Behind a rotary actuator's body, two steel blocks limit the shaft's swing. This part holds them where the user clamps them. Datum: the body's rear face; angles from the top.

- Body: notches 8 mm wide and 5.5 mm deep at 60, 180 and 300 degrees, with M4 threads on a 43 mm circle.
- A lever sweeps a radius of 17.8 mm from 0.6 to 14.2 mm; a 13 mm coupling turns on the axis behind it.
- Each block is 14.2 mm long, reaches 18.1 mm out and is clamped against a face at 14.6 mm. Its M5 × 10 screw, 13.25 mm from the axis, comes from the rear through a 1.9 mm retainer and needs 5 mm of thread in the block. It must slide to 157.5 degrees either side of the top.
- Clamping force 7.5 kN; blows of 8.6 N m.
- A cover follows at 24.5 mm, with lugs 7.6 mm wide and 5.5 mm deep at 0, 120 and 240 degrees, and M4 screws on the same 43 mm circle.
- Outside: 50 mm. 10,000 a year.

Lugs, notches and a long curved slot make this a die casting in A380. The 36.5 mm bore clears the blocks' backs by 0.15 mm. Draft would widen it toward the front, and 1 degree over 20 mm would take 0.35 mm from the 1.1 mm wall beside the ring's screws. So the bore is straight, turned from the front as far as the blocks reach, and left unpainted.

A web 3 mm thick crosses the bore. With the 1.9 mm retainer it leaves the 10 mm screw 5.1 mm for the block. Both its faces are turned and left unpainted, since friction there holds the stops. The slot is 5.3 mm wide; outside it a rim is left that carries about 4 kN of the clamp, so each face holds 4,000 × 0.15 × 0.017 = 10 N m against the 8.6. The rim inside the slot hangs on one bridge at the bottom and only keeps the block level.

Three lugs seat on the floors of the body's notches, while the rim stands 0.3 mm clear, so the ring can't rock on a second face. At the rear, six equal gaps take the ring's own screw heads and the cover's lugs. A 14 mm hole lets the coupling through.

CAD program (FreeCAD, mm):

```python
"""Stopper ring. Origin on the body's rear face; Z points to the rear and X to the top."""

import FreeCAD as App
import Part
from FreeCAD import Vector
import math

BODY_D = 50
RING_L = 24.5
BOLT_R = 43 / 2
SCREW_ANGLES = (0, 120, 240)
LUG_ANGLES = (60, 180, 300)
NOTCH_W, NOTCH_DEPTH, NOTCH_FLARE = 8, 5.5, 0.7
LUG_W = 7.6
JOINT_GAP = 0.3  # the lugs seat, the rims stand clear
EDGE = 0.3
CAST_DRAFT = 0.7
CORE_DRAFT = 2
M4, M4_CORE, M4_CLEAR = 4, 3.3, 4.3
RING_BORE, RING_HOLE = 36.5, 14
WEB_FRONT, RING_WEB_T, WEB_DRAFT = 14.6, 3, 3  # both faces turned and left bare
SLOT_R, SLOT_W = 13.25, 5.3
OVERTRAVEL = 1.5  # degrees that each stop can be set beyond the full swing
CROWN_FLOOR = RING_L - NOTCH_DEPTH
WEB_REAR = WEB_FRONT + RING_WEB_T
BASE_THREAD_L, BASE_DRILL_L = 10, 12
BLOCK_ANGLE = 24  # either side of the bottom at full swing
Z_AXIS = Vector(0, 0, 1)


def polar(radius, angle, z=0):
    return Vector(radius * math.cos(math.radians(angle)), radius * math.sin(math.radians(angle)), z)


def bolt_points(angles, z):
    return [polar(BOLT_R, a, z) for a in angles]


def slope(length, angle):
    return length * math.tan(math.radians(angle))


def section(points):
    """A closed half section (radius, z) to revolve."""
    corners = [Vector(r, 0, z) for r, z in points]
    return Part.Face(Part.makePolygon(corners + corners[:1]))


def tapered(outline, z, depth, angle):
    """A solid that widens upwards from the outline at z; outline takes a height and an outward offset."""
    return Part.makeLoft([outline(z, 0), outline(z + depth, slope(depth, angle))], True, True)


def around(shape, angles):
    return [shape.rotated(Vector(0, 0, 0), Z_AXIS, a) for a in angles]


def rim_slot(z, offset):
    """Round-ended slot from the bolt circle out through the rim."""
    r = LUG_W / 2 + offset
    inner, outer = BOLT_R, BOLT_R + LUG_W
    a, b = Vector(inner, -r, z), Vector(outer, -r, z)
    c, d = Vector(outer, r, z), Vector(inner, r, z)
    return Part.Wire([
        Part.LineSegment(a, b).toShape(),
        Part.Arc(b, Vector(outer + r, 0, z), c).toShape(),
        Part.LineSegment(c, d).toShape(),
        Part.Arc(d, Vector(inner - r, 0, z), a).toShape(),
    ])


NOTCH_STEPS = ((NOTCH_DEPTH, CORE_DRAFT), (NOTCH_FLARE, 45))  # depth and side angle of a notch and of its flared mouth


def slot_outline(z, offset):
    """The curved slot along which both stops' screws slide."""
    reach = 180 - BLOCK_ANGLE + OVERTRAVEL
    r = SLOT_W / 2 + offset
    a, b = polar(SLOT_R + r, -reach, z), polar(SLOT_R + r, reach, z)
    c, d = polar(SLOT_R - r, reach, z), polar(SLOT_R - r, -reach, z)
    return Part.Wire([
        Part.Arc(a, Vector(SLOT_R + r, 0, z), b).toShape(),
        Part.Arc(b, polar(SLOT_R, reach, z) + polar(r, reach + 90), c).toShape(),
        Part.Arc(c, Vector(SLOT_R - r, 0, z), d).toShape(),
        Part.Arc(d, polar(SLOT_R, -reach, z) + polar(r, -reach - 90), a).toShape(),
    ])


def crown_outline(z, offset):
    """One of six gaps in the ring's rear rim, for its own screws and the base cover's lugs."""
    x, y = (NOTCH_W + 1) / 2 + offset, NOTCH_W / 2 + offset
    corners = [Vector(BOLT_R - x, -y, z), Vector(BOLT_R + x, -y, z), Vector(BOLT_R + x, y, z), Vector(BOLT_R - x, y, z)]
    return Part.makePolygon(corners + corners[:1])


drilled = True

rim, rear, bore = BODY_D / 2, BODY_D / 2 - slope(RING_L, CAST_DRAFT), RING_BORE / 2

blank = Part.makeCylinder(BODY_D, RING_L, Vector(0, 0, JOINT_GAP))
lug = tapered(rim_slot, -NOTCH_DEPTH, NOTCH_DEPTH + JOINT_GAP, CORE_DRAFT)
blank = blank.multiFuse(around(lug, LUG_ANGLES)).removeSplitter()

turned = section([
    (bore, -NOTCH_DEPTH),
    (rim - slope(NOTCH_DEPTH, CORE_DRAFT), -NOTCH_DEPTH),
    (rim, JOINT_GAP),
    (rear, RING_L - EDGE),
    (rear - EDGE, RING_L),
    (bore + slope(RING_L - WEB_REAR, 2 * CORE_DRAFT), RING_L),
    (bore, WEB_REAR),
    (RING_HOLE / 2, WEB_REAR),
    (RING_HOLE / 2 + slope(RING_WEB_T, WEB_DRAFT), WEB_FRONT),
    (bore, WEB_FRONT),
]).revolve(Vector(0, 0, 0), Z_AXIS, 360)
ring = blank.common(turned).removeSplitter()

for depth, flare in NOTCH_STEPS:
    notch = tapered(crown_outline, RING_L - depth, depth, flare)
    ring = ring.cut(around(notch, range(0, 360, 60)))
ring = ring.cut(tapered(slot_outline, WEB_FRONT, RING_WEB_T, WEB_DRAFT))

if drilled:
    for p in bolt_points(LUG_ANGLES, -BODY_D):
        ring = ring.cut(Part.makeCylinder(M4_CLEAR / 2, 2 * BODY_D, p))
    for p in bolt_points(SCREW_ANGLES, CROWN_FLOOR):
        ring = ring.cut(Part.makeCylinder(M4_CORE / 2, BASE_DRILL_L, p, -Z_AXIS))
        ring = ring.cut(Part.makeCylinder(M4 / 2, BASE_THREAD_L, p, -Z_AXIS))

result = ring.removeSplitter()
Part.show(result)
```
